- Joins a gearmotor to the metering roller of a seed spreader.
- Datum: the gearmotor's mounting face, 0 mm; everything lies on one axis.
- Gearmotor shaft: 8 mm with one flat, 3 mm from the axis, reaching from 0 to 15.
- Roller shaft: the same section, its tip at 15.3. From 19.3 inward to the tip it tapers to 4 mm.
- The roller is pushed in from the far side, where nobody can see the joint, and comes out again for cleaning. The coupling must stay on the gearmotor.
- Room: a 19 mm opening round it; a clip on the roller shaft at 28.8.
- Torque 2 N m, peaks of 3 N m, up to 80 r/min.
- Seed dust and washing water.
- 1,500 a year.

Both shafts have the same flatted section, so one broached bore, 8.06 mm with its flat at 3.05 mm, drives both without keys or pins.

The body is 18 mm across and 26 mm long, from 2 to 28 mm off the mounting face. It clears the gearbox, the clip and the opening.

An M4 set screw, 8 mm off the face, bears on the gearmotor shaft's flat and keeps the coupling there. The solid 6 mm above the flat gives the thread its length. The roller's end has no screw: its shaft only plugs in.

For blind assembly the mouth opens to 11 mm, and the shaft's 4 mm tip finds it easily. The roller is then turned until the flats agree. Its full section engages over 7.2 mm; at 3 N m the loaded half of the flat carries about 90 MPa on average.

Stainless 303 turns and broaches well and stands washing.

The model, in FreeCAD:

```python
"""Roller coupling. Set on the gearmotor's shaft; the roller's shaft plugs into it.

x runs along the axis from the roller's middle toward the gearmotor, whose mounting face is at x = 80.
"""

import math
import FreeCAD as App
import Part
from FreeCAD import Vector

RIGHT = Vector(1, 0, 0)
AXLE_D = 8
AXLE_FLAT = 3
COUPLING_D = 18
COUPLING_X = (52, 78)
COUPLING_MOUTH = 1.5
SET_SCREW_X = 72
SET_SCREW_D = 4


def lead_in(at, along, bore, width, depth):
    """A chamfer at the mouth of a bore."""
    return Part.makeCone(bore / 2 + width, bore / 2 - width, 2 * depth, at, along)


def flatted(d, flat, x):
    """The section of a shaft with one flat."""
    half = math.sqrt((d / 2) ** 2 - flat ** 2)
    start, end = Vector(x, half, flat), Vector(x, -half, flat)
    arc = Part.Arc(start, Vector(x, 0, -d / 2), end).toShape()
    return Part.Face(Part.Wire([arc, Part.makeLine(end, start)]))


COUPLING_BORE = (AXLE_D + 0.06, AXLE_FLAT + 0.05)

x0, x1 = COUPLING_X
mouth = Vector(x0, 0, 0)
coupling = Part.makeCylinder(COUPLING_D / 2, x1 - x0, mouth, RIGHT)
coupling = coupling.cut(flatted(*COUPLING_BORE, x0).extrude(RIGHT * (x1 - x0)))
coupling = coupling.cut(lead_in(mouth, RIGHT, AXLE_D, COUPLING_MOUTH, COUPLING_MOUTH))

# The set screw's hole runs from the shaft's flat out through the top.
set_screw_hole = Part.makeCylinder(SET_SCREW_D / 2, COUPLING_D / 2, Vector(SET_SCREW_X, 0, AXLE_FLAT))
coupling = coupling.cut(set_screw_hole)

result = coupling
Part.show(result)
```
